One screw must serve all three slit stop collars on a tom holder, turned with the drummer's ordinary drum key, which fits a 5 mm square.

All have a 5.5 mm clearance hole under the head and an M5 × 0.8 thread beyond. Measured from the head's seat, with the collar slack:

- two collars are tapped from 8.2 to 14 mm;
- the third has a steel nut from 9.3 to 14 mm, and its seat lies in a round recess 10.4 mm wide, cut into a sloping ear: about 4 mm deep at the screw's axis and 6.6 mm on the side toward the post.

Nothing should stick out beyond 14 mm. The seats are zinc, so spread the load. Normal tightening is 1 N m, but expect players to reach 2 N m. It is undone often, in view and with sweaty fingers. That makes 60,000 a year.

At 60,000 a year, cold heading with a rolled thread suits this screw, and C10C steel flows well into the die. At 2 N m the pull is about 2 kN, or 2,000 / 14.2 = 141 MPa in the thread.

The shank is M5 and 14 mm long, so it ends flush in both kinds of collar while they are slack. Drawing them tight takes up to a turn more, which brings the tip up to 0.8 mm out of the collar, though still 14 mm from the seat. The thread may run out in the last 1.5 mm under the head, which lies in the clearance hole.

A 10 mm collar, 1.5 mm thick, spreads the load on the zinc and still enters the 10.4 mm recess. It is twice the thread's diameter. The whole head holds about 420 mm³, or 27 mm of the 4.45 mm wire from which an M5 thread is rolled: six diameters, where two blows gather about 4.5. So the screw starts from 5.2 mm wire and its shank is extruded down to 4.45 mm; the head then takes 20 mm, under four diameters.

Above it a tapered neck, 3.5 mm high, lifts the square to 5 mm above the seat. Its top 5.4 mm stands clear even of the recess's high side, so the key can reach it past the sunk seat. The square is 5 mm across flats and 7 mm high. Its corners are rounded to a 6.5 mm circle and its top is bevelled, so the key drops on easily. Chrome finishes it.

The model, in CadQuery:

```python
"""Key screw."""

import cadquery as cq

SCREW_D = 5
SCREW_L = 14
COLLAR_D, COLLAR_T, NECK_D, NECK_H, KEY_D, KEY_AF, KEY_H = 10, 1.5, 7.5, 3.5, 6.5, 5, 7


def screw_head():
    """The outline (r, z) of the key screw's head: collar, neck and crown."""
    neck, top = COLLAR_T + NECK_H, COLLAR_T + NECK_H + KEY_H
    return [(COLLAR_D / 2, 0), (COLLAR_D / 2, COLLAR_T - 0.4), (COLLAR_D / 2 - 0.4, COLLAR_T), (NECK_D / 2, COLLAR_T), (KEY_D / 2, neck), (KEY_D / 2, top - 1), (KEY_D / 2 - 1.2, top), (0, top)]


body = (
    cq.Workplane("XZ")
    .polyline([(0, -SCREW_L), (SCREW_D / 2, -SCREW_L), (SCREW_D / 2, 0), *screw_head()])
    .close()
    .revolve(360, (0, 0, 0), (0, 1, 0))
)
key_flats = (
    cq.Workplane("XY")
    .workplane(offset=COLLAR_T + NECK_H)
    .circle(COLLAR_D)
    .rect(KEY_AF, KEY_AF)
    .extrude(KEY_H)
)

result = body.cut(key_flats)
```
